The thumb of our prosthetic hand leaves the palm through a large opening, with pivots and wires behind it. Cover the gap with something that moves along. One per hand, 300 a year.

Datum is the thumb's swing axis, with X along the hand from the wrist. The thumb swings 68° about this axis and bends 60° about a pivot at X = 31.5, 8 mm out. With the thumb halfway, the opening reaches from about X = 7 to 47 and is some 31 mm wide. The palm cover there is 1.5 mm thick and curved.

The cover must end on the thumb about 55 mm along and 41 mm out, where the thumb is 18.6 x 18 mm and points 28° away from the hand's length. The thumb's motor should hardly feel it. It has to keep out crumbs and fingers, and a clinic must be able to take it off without tools and refit it.

Two motions at right angles rule out a sliding shield, so this is a rubber bellows. Chloroprene stands folding and skin grease. The moulded shape is the halfway pose, so the thumb pulls it about equally either way.

The wall is 1.2 mm thick, measured straight across the bellows. On the steepest flanks of the folds, on the side toward the fingers, that leaves about 0.8 mm. Shallow folds, up to about 0.7 mm in and out, run round it between palm and thumb, so that it bends at the folds and needs little stretch.

At the palm it fills the opening, and a lip 1.3 mm wide buttons in behind the cover's edge, shaped to the cover's inner curve. This lip only stops the rubber from being pulled out. Alone, it would let a finger, or the folds when the thumb closes them up, push the edge inward and open a gap. So a second lip, 1.3 mm wide and 1.2 mm thick, lies outside the cover, and the cover's edge sits in a groove 1.6 mm wide between the two. At the thumb, a plain edge 3 to 4% smaller than the thumb would slip: the bellows widens so fast behind it that only about 1 mm of its length would touch the thumb, and that grips with less than 1 N. So the last 6 mm are a straight cuff, 16.7 x 16.2 mm inside, 10% smaller than the thumb. With rubber of 2.5 MPa and a friction of 0.8, its tension is 2.5 x 0.10 x 1.2 x 6 = 1.8 N and its grip 2π x 1.8 x 0.8 = 9 N. So it needs no glue or clamp: the cuff rolls back by hand and the lips pull off the cover's edge.

The part in CadQuery (millimetres):

```python
"""Gaiter. Bellows from the palm's opening to the thumb."""

import math
import cadquery as cq

SWING_AT = (-16, -16.5)
SWING = 54
WALL = 1.5
PALM = [
    (-1, -23.3, 23.3, -23.3, 23.3, 2, 2, 0, 0, 0),
    (4, -24, 23.5, -23.2, 23.3, 2, 2, 0, 0, 0.01),
    (11, -30.5, 26.5, -22, 22.5, 2.3, 2.1, 0, 0, 0.05),
    (19, -34, 30.5, -21, 22.5, 2.5, 2.2, 0, 0, 0.1),
    (32, -36, 33.5, -20, 23, 2.7, 2.3, 0, 0, 0.11),
    (50, -36.8, 34.7, -14.5, 23.5, 3.1, 2.3, 0, 0.1, 0.08),
    (64, -36.7, 34.7, -12, 22.8, 3.8, 2.5, 0.5, 0.5, 0.04),
    (80, -35, 34.8, -9.5, 21.3, 5.5, 2.8, 1, 1, 0.02),
]
PALM_END = (4, "flat")
GAITER = [(7.5, -16, 47, -16, 15, 0), (7, -3, 47, -3, 16, 0), (6.5, 9, 47, 8, 16, 0.4), (9.5, 19, 44.5, 14.5, 13.5, 0.9), (13.5, 32.5, 45.5, 19.5, 12.5, 0.9), (26.5, 41.5, 49, 23.5, 12.5, 0.9), (36, 44.6, 51.9, 27.5, 11.4, 0.3), (45.1, 46.6, 53.8, 30.2, 9.55, 0)]
GAITER_CUFF = (50.4, 49.4, 59.1, 33, 9.55, 0)  # the last ring again, 6 farther along the thumb: a straight cuff
GAITER_WALL, GAITER_FOLDS, GAITER_LIP = 1.2, 9, 1.3
BRACKET = cq.Location((0, *SWING_AT), (1, 0, 0), 90 + SWING)


def section(x, y0, y1, z0, z1, above, below, mid, ripple=0, lean=0, spans=10):
    """A rounded outline across X; a ripple raises its top over each knuckle."""
    centre, half, edges = (y0 + y1) / 2, (y1 - y0) / 2, []
    for high, power, wave, count in ((z1 - mid, above, ripple, spans), (z0 - mid, below, 0, min(spans, 14))):
        fine = []
        for k in range(401):
            turn = k * math.pi / 400
            y = centre + half * math.copysign(abs(math.cos(turn)) ** (2 / power), math.cos(turn))
            rise = math.sin(turn) ** (2 / power) if 0 < k < 400 else 0
            fine.append(cq.Vector(x, y, mid + lean * (y - centre) + high * rise - wave * rise**4 * (math.cos(y * math.tau / 17) + y / 50)))
        run = [0]
        for a, b in zip(fine, fine[1:]):
            run.append(run[-1] + (b - a).Length)
        points, i = [fine[0]], 0
        for k in range(1, count):
            s = run[-1] * k / count
            while run[i + 1] <= s:
                i += 1
            points.append(fine[i] + (fine[i + 1] - fine[i]) * ((s - run[i]) / (run[i + 1] - run[i])))
        points.append(fine[-1])
        ways = [cq.Vector(0, 0, math.copysign(run[-1] / count, way * high)) for way in (1, -1)]
        edges.append(cq.Edge.makeSpline(points, tangents=ways, parameters=list(range(count + 1)), scale=False))
    return cq.Wire.assembleEdges(edges)


def blend(rows, steps, count):
    """Rows at even steps, on curves that pass through the given ones without overshoot."""
    rates = [[(v - u) / h for u, v in zip(a, b)] for a, b, h in zip(rows, rows[1:], steps)]
    slopes = [rates[0], *([2 * p * q / (p + q) if p * q > 0 else 0 for p, q in zip(a, b)] for a, b in zip(rates, rates[1:])), rates[-1]]
    out = []
    for i in range(count):
        s, k = i * sum(steps) / (count - 1), 0
        while k < len(steps) - 1 and s > steps[k]:
            s, k = s - steps[k], k + 1
        t, h = s / steps[k], steps[k]
        out.append([(1 + 2 * t) * (1 - t) ** 2 * a + t * (1 - t) ** 2 * h * p + t * t * (3 - 2 * t) * b + t * t * (t - 1) * h * q for a, b, p, q in zip(rows[k], rows[k + 1], slopes[k], slopes[k + 1])])
    return out


def laid(rows, wall=0.0, end=None, count=16):
    """The sections of a skin, or of the room a wall inside it. end: (depth, "dome" or "flat") closes the front."""
    rows = [(*r, *(2, 2, (r[3] + r[4]) / 2, 0, 0)[len(r) - 5 :]) for r in rows]
    if wall:
        near = [(rows[max(k - 1, 0)], rows[min(k + 1, len(rows) - 1)]) for k in range(len(rows))]
        rows = [(r[0], *(r[i] + wall * math.hypot(1, (b[i] - a[i]) / (b[0] - a[0])) * (1 if i % 2 else -1) for i in range(1, 5)), *r[5:]) for r, (a, b) in zip(rows, near)]
        rows[0], rows[-1] = (rows[0][0] - 0.5, *rows[0][1:]), (rows[-1][0] + (-wall if end else 0.5), *rows[-1][1:])
    if end:
        x, y0, y1, z0, z1, above, below, mid, *top = rows.pop()
        depth, y = end[0] - wall, (y0 + y1) / 2
        for f in (1, 0.99, 0.97, 0.93, 0.87, 0.8, 0.7, 0.6, 0.5, 0.4, 0.3, 0.2, 0.12):
            shrink, edge = (f, 0) if end[1] == "dome" else (1, depth * (1 - f))
            across = (y + (y0 - y) * shrink + edge, y + (y1 - y) * shrink - edge, mid + (z0 - mid) * shrink + edge, mid + (z1 - mid) * shrink - edge)
            rows.append((x - depth * (1 - math.sqrt(1 - f * f)), *across, above, below, mid, *top))
    steps = [math.hypot(b[0] - a[0], max(abs(v - u) for u, v in zip(a[1:5], b[1:5]))) for a, b in zip(rows, rows[1:])]
    return blend(rows, steps, count)


def skin(rows, wall=0.0, end=None, count=16, spans=10):
    return cq.Solid.makeLoft([section(*row, spans) for row in laid(rows, wall, end, count)])


def palm_skin(wall=0.0):
    return skin(PALM, wall, PALM_END, 40, 28)


def gaiter_skin(wall=0.0):
    rings = [*blend(GAITER, [1] * (len(GAITER) - 1), 3 * GAITER_FOLDS + 1), GAITER_CUFF]
    wires = []
    for k, (x0, r0, x1, r1, half, fold) in enumerate(rings):
        outer, inner = cq.Vector(x0, 0, r0), cq.Vector(x1, 0, r1)
        up = (outer - inner).normalized()
        onward, swell = cq.Vector(0, 1, 0).cross(up), (fold if k % 3 else -fold) * 0.8 - wall
        wide, high, past = half + swell, (outer - inner).Length / 2 + swell, 0.3 * wall * ((k == len(rings) - 1) - (k == 0))
        plane = cq.Plane((outer + inner) * 0.5, onward, up)
        wires.append(section(past, -wide, wide, -high, high, 3, 3, 0).moved(cq.Location(plane)))
    folds = [cq.Face.makeRuledSurface(*pair) for a, b in zip(wires, wires[1:]) for pair in zip(a.Edges(), b.Edges())]
    ends = [cq.Face.makeFromWires(wire) for wire in (wires[0], wires[-1])]
    return cq.Solid.makeSolid(cq.Shell.makeShell([ends[0], *folds, ends[1]]))


def gaiter_seat():
    return palm_skin(WALL + 0.1 + GAITER_WALL).moved(BRACKET.inverse)


def gaiter_lip(depth):
    """The bellows, wider by a lip, from a depth under the palm's skin inward."""
    return cq.Workplane(obj=gaiter_skin(-GAITER_LIP)).intersect(palm_skin(depth).moved(BRACKET.inverse))


result = (
    gaiter_lip(-GAITER_WALL)  # outer lip, which lies on the palm's skin
    .cut(palm_skin().moved(BRACKET.inverse))
    .union(gaiter_skin())
    .union(gaiter_lip(WALL + 0.1))  # inner lip, which buttons in behind the edge of the palm's opening
    .cut(gaiter_skin(GAITER_WALL))
    .cut(gaiter_seat())
)
```
